The foot of a small tilting rotary table: it bolts to a milling machine and carries a hinged body. Datum: the table's axis on the machine's surface; x right, y back, z up, in mm.

- Two M8 bolts in one machine slot; the back one at x 3, y 65, where the upright body leaves room.
- Body: underside at z 12 when level, left side at x -49, right cheek at x 33.2. A 22 mm disc under its centre hangs to z 10.
- Hinge pin 9.47 across, x -60 to 45, at y 44, z 22, kept by an M5 set screw.
- M10 lock bolt with a 20 mm washer through the left side, 27 in front of the pin; swings up through 90 degrees and must stop just beyond.
- Angle strip, bent to 42.5 radius about the pin, 11.5 wide, on two 3 mm rivets.
- 500 N downwards; 22 N m about the pin, held by 10 kN of bolt pull.
- Chips and oil; 2,000 a year.

The base needs a flat sole, a hinge and a clamping face in one stiff piece. Grey iron, sand cast, gives that at 2,000 a year, with 1 degree of draft and 2 mm of stock on the machined faces.

The plate is 8 thick. Pads rise from it to z 12, so the body rests on small milled faces and the disc under it stays 2 mm clear. The bolt holes are 8.5, 125 apart, with washer seats 2 deep over a 6 mm floor.

On the left stands a quadrant 12.7 thick. Its arc slot is 10.5 wide, and 10.25 mm of iron remains outside it, up to the 42.5 edge that takes the strip. The slot's upper end meets the bolt at 91 degrees, so 90 can always be set; at level the pads stop the body first.

The lug on the right is 11 thick and starts 0.8 from the body's cheek. It only carries the pin, and the quadrant alone locates the body sideways.

The part in CadQuery (millimetres):

```python
"""Base."""

from math import cos, degrees, radians, sin, tan
import cadquery as cq

STOCK, DRAFT, CAST_FILLET = 2, 1, 3  # sand castings: machining stock, draft, root radius
BASE_X, BASE_T, BASE_BEVEL, BASE_CORNER = 3, 8, 3, 4
BASE_HALF = [(15, -78.5), (46.5, -53), (50, 60), (18, 77)]  # half width at y
MOUNT_Y, MOUNT_D, MOUNT_CBORE, MOUNT_DEEP = (-60, 65), 8.5, 17, 2  # M8 or 5/16 in bolts or studs, on ISO 7089 washers
PAD_Y, PAD_L, PAD_W = -32, 30, 12  # the body lies on it at 0 degrees
BOSS_PAD_AT, BOSS_PAD = (37.5, -44), (11, 16, 2)  # a second rest, under the body's front right
PIVOT_Y = 44
PIVOT_Z = 22
PIN_D = 9.5
TILT = 90
OVERTRAVEL = 1
LUG_X = 34
LUG_T = 11
LUG_R = 11
SIDE_X, QUAD_T, QUAD_R, QUAD_END = -49, 12.7, 42.5, 88
QUAD_BACK, QUAD_SLOPE, FOOT_Y, FOOT_X = 57, 30, -1, -36
ARC_R, ARC_W = 27, 10.5  # slot for the tilt lock
QUAD_X, QUAD_FRONT, PIN_SCREW_X = SIDE_X - QUAD_T, PIVOT_Y - QUAD_R, LUG_X + LUG_T / 2
SCALE_X = SIDE_X - QUAD_T / 2
RIVET_Z = 5.5
RIVET_ANGLE = 70
RIVET_OFF = -0.8
RIVET_D = 3
RIVET_HOLE = 6
BODY_Z = 12
BODY_R = 52
BOLT_D = 10
UP = (True, True, False)
PIVOT = cq.Plane(origin=(0, PIVOT_Y, PIVOT_Z), xDir=(0, -1, 0), normal=(-1, 0, 0))  # x to the front, y up, z to the left


def polar(radius, angle):
    return radius * cos(radians(angle)), radius * sin(radians(angle))


def radial(angle, radius, z):
    """A plane that looks outward from the z axis."""
    return cq.Plane(origin=(*polar(radius, angle), z), xDir=(*polar(1, angle + 90), 0), normal=(*polar(1, angle), 0))


def turned(*outline):
    """A solid of revolution about z from (diameter, z) corners."""
    return (
        cq.Workplane("XZ")
        .polyline([(d / 2, z) for d, z in outline])
        .close()
        .revolve(360, (0, 0, 0), (0, 1, 0))
    )


def drilled(d, depth, point=140):
    """A blind hole down from z = 0, with the drill's point."""
    return turned((0, 0), (d, 0), (d, -depth), (0, -depth - d / 2 / tan(radians(point / 2))))


def rivet_seats():
    return [
        cq.Plane(origin=(SCALE_X + RIVET_OFF, QUAD_FRONT, RIVET_Z), xDir=(1, 0, 0), normal=(0, -1, 0)).location,
        PIVOT.location * radial(RIVET_ANGLE, QUAD_R, -SCALE_X - RIVET_OFF).location,
    ]


def base_casting():
    lean = tan(radians(DRAFT))
    corners = [(BASE_X + w, y) for w, y in BASE_HALF] + [(BASE_X - w, y) for w, y in BASE_HALF[::-1]]
    plan = cq.Sketch().polygon(corners + corners[:1]).vertices().fillet(BASE_CORNER)
    casting = (
        cq.Workplane("XY", origin=(0, 0, -STOCK))
        .placeSketch(plan)
        .extrude(BASE_T + STOCK, taper=DRAFT)
        .faces(">Z")
        .edges()
        .chamfer(BASE_BEVEL)
    )

    foot = (  # foot of the quadrant
        cq.Workplane("XY", origin=(0, 0, -STOCK))
        .polyline([(QUAD_X, FOOT_Y), (FOOT_X, FOOT_Y), (FOOT_X, QUAD_BACK), (QUAD_X, QUAD_BACK)])
        .close()
        .extrude(BASE_T + STOCK, taper=DRAFT)
    )

    pad_height = BODY_Z + STOCK - BASE_T
    pad = (
        cq.Workplane("XY", origin=(0, PAD_Y, BASE_T))
        .slot2D(PAD_L, PAD_W)
        .extrude(pad_height, taper=DRAFT)
    )
    boss_l, boss_w, boss_r = BOSS_PAD
    boss_pad = (
        cq.Workplane("XY", origin=(*BOSS_PAD_AT, BASE_T))
        .placeSketch(cq.Sketch().rect(boss_l, boss_w).vertices().fillet(boss_r))
        .extrude(pad_height, taper=DRAFT)
    )

    lug = (  # hinge lug
        cq.Workplane("XY", origin=(PIN_SCREW_X - STOCK / 2, PIVOT_Y, BASE_T))
        .rect(LUG_T + STOCK + 1, 2 * LUG_R + 2 * (PIVOT_Z - BASE_T) * lean)
        .extrude(PIVOT_Z + LUG_R - BASE_T, taper=DRAFT)
        .faces(">Z")
        .edges("|X")
        .fillet(LUG_R - 0.5)
    )

    casting = casting.union(foot).union(pad).union(boss_pad).union(lug)
    top = casting.faces("|Z").filter(lambda face: abs(face.Center().z - BASE_T) < 0.01).val()
    roots = [edge for wire in top.innerWires() for edge in wire.Edges()]
    casting = casting.newObject(roots).fillet(CAST_FILLET - 1)

    # quadrant
    tip_x, tip_y = polar(QUAD_R, QUAD_END)
    up_x, up_y = polar(QUAD_R / 2, QUAD_SLOPE + 90)
    profile = (
        cq.Sketch()
        .circle(QUAD_R + STOCK)
        .push([((QUAD_R + 2 * STOCK) / 2, -PIVOT_Z)])
        .rect(QUAD_R + 2 * STOCK, 2 * PIVOT_Z)
        .push([(tip_x + up_x, tip_y + up_y)])
        .rect(4 * QUAD_R, QUAD_R, angle=QUAD_SLOPE, mode="s")
        .clean()
    )
    drafted = (
        cq.Workplane("XY", origin=(SCALE_X, (QUAD_FRONT - STOCK + QUAD_BACK) / 2, -STOCK))
        .rect(QUAD_T + 2 * STOCK + 2, QUAD_BACK - QUAD_FRONT + STOCK + 1)
        .extrude(2 * QUAD_R, taper=DRAFT)
    )
    quadrant = (
        cq.Workplane(PIVOT)
        .workplane(offset=-FOOT_X)
        .placeSketch(profile)
        .extrude(3 * QUAD_T)
        .intersect(drafted)
    )

    root = (  # radius at the quadrant's root
        cq.Workplane("XZ", origin=(SIDE_X + STOCK + 0.7 + CAST_FILLET, QUAD_BACK - 1, BASE_T + CAST_FILLET))
        .moveTo(0, -CAST_FILLET)
        .lineTo(-2 * CAST_FILLET, -CAST_FILLET)
        .lineTo(-2 * CAST_FILLET, 0)
        .lineTo(-CAST_FILLET, 0)
        .threePointArc(polar(CAST_FILLET, 225), (0, -CAST_FILLET))
        .close()
        .extrude(QUAD_BACK - FOOT_Y - 2)
    )
    return casting.union(quadrant).union(root)


def arc_slot_angles():
    """The slot's far end meets the lock bolt just past upright."""
    return -2, TILT + OVERTRAVEL - degrees((ARC_W - BOLT_D) / 2 / ARC_R)


# machined underside and left side
base = base_casting().intersect(
    cq.Workplane("XY", origin=(QUAD_X, 0, 0)).box(200, 200, 200, centered=(False, True, False))
)
base = base.cut(
    cq.Workplane("XY", origin=(0, PAD_Y, BODY_Z)).box(2 * BODY_R, 4 * PAD_W, 2 * STOCK, centered=UP)
)
base = base.cut(  # between the cheeks
    cq.Workplane("XY", origin=((SIDE_X + LUG_X) / 2, PIVOT_Y, BASE_T + 1))
    .box(LUG_X - SIDE_X, 2 * QUAD_R + 10, 2 * QUAD_R, centered=UP)
)
base = base.cut(  # the edge under the scale
    cq.Workplane(PIVOT)
    .workplane(offset=-SIDE_X - STOCK - 1.5)
    .moveTo(0, QUAD_R)
    .threePointArc(polar(QUAD_R, 45), (QUAD_R, 0))
    .lineTo(QUAD_R, -1.5 * QUAD_R)
    .lineTo(QUAD_R + 2 * STOCK, -1.5 * QUAD_R)
    .lineTo(QUAD_R + 2 * STOCK, 1.5 * QUAD_R)
    .lineTo(0, 1.5 * QUAD_R)
    .close()
    .extrude(2 * QUAD_T)
)

start, end = arc_slot_angles()
middle = (start + end) / 2
inner, outer = ARC_R - ARC_W / 2, ARC_R + ARC_W / 2
base = base.cut(
    cq.Workplane(PIVOT)
    .workplane(offset=-SIDE_X)
    .moveTo(*polar(outer, start))
    .threePointArc(polar(outer, middle), polar(outer, end))
    .threePointArc(
        tuple(a + b for a, b in zip(polar(ARC_R, end), polar(ARC_W / 2, end + 90))),
        polar(inner, end),
    )
    .threePointArc(polar(inner, middle), polar(inner, start))
    .threePointArc(
        tuple(a + b for a, b in zip(polar(ARC_R, start), polar(ARC_W / 2, start - 90))),
        polar(outer, start),
    )
    .close()
    .extrude(QUAD_T)
)

base = base.cut(cq.Workplane(PIVOT).circle(PIN_D / 2).extrude(100, both=True))
base = (
    base.copyWorkplane(cq.Workplane("XY", origin=(BASE_X, 0, BASE_T)))
    .pushPoints([(0, y) for y in MOUNT_Y])
    .cboreHole(MOUNT_D, MOUNT_CBORE, MOUNT_DEEP)
)
base = base.cut(
    cq.Workplane("XY", origin=(PIN_SCREW_X, PIVOT_Y, PIVOT_Z)).circle(5 / 2).extrude(2 * LUG_R)  # M5
)
rivet_hole = drilled(RIVET_D, RIVET_HOLE, 118).val()
for seat in rivet_seats():
    base = base.cut(cq.Workplane(obj=rivet_hole.moved(seat)))

result = base
```
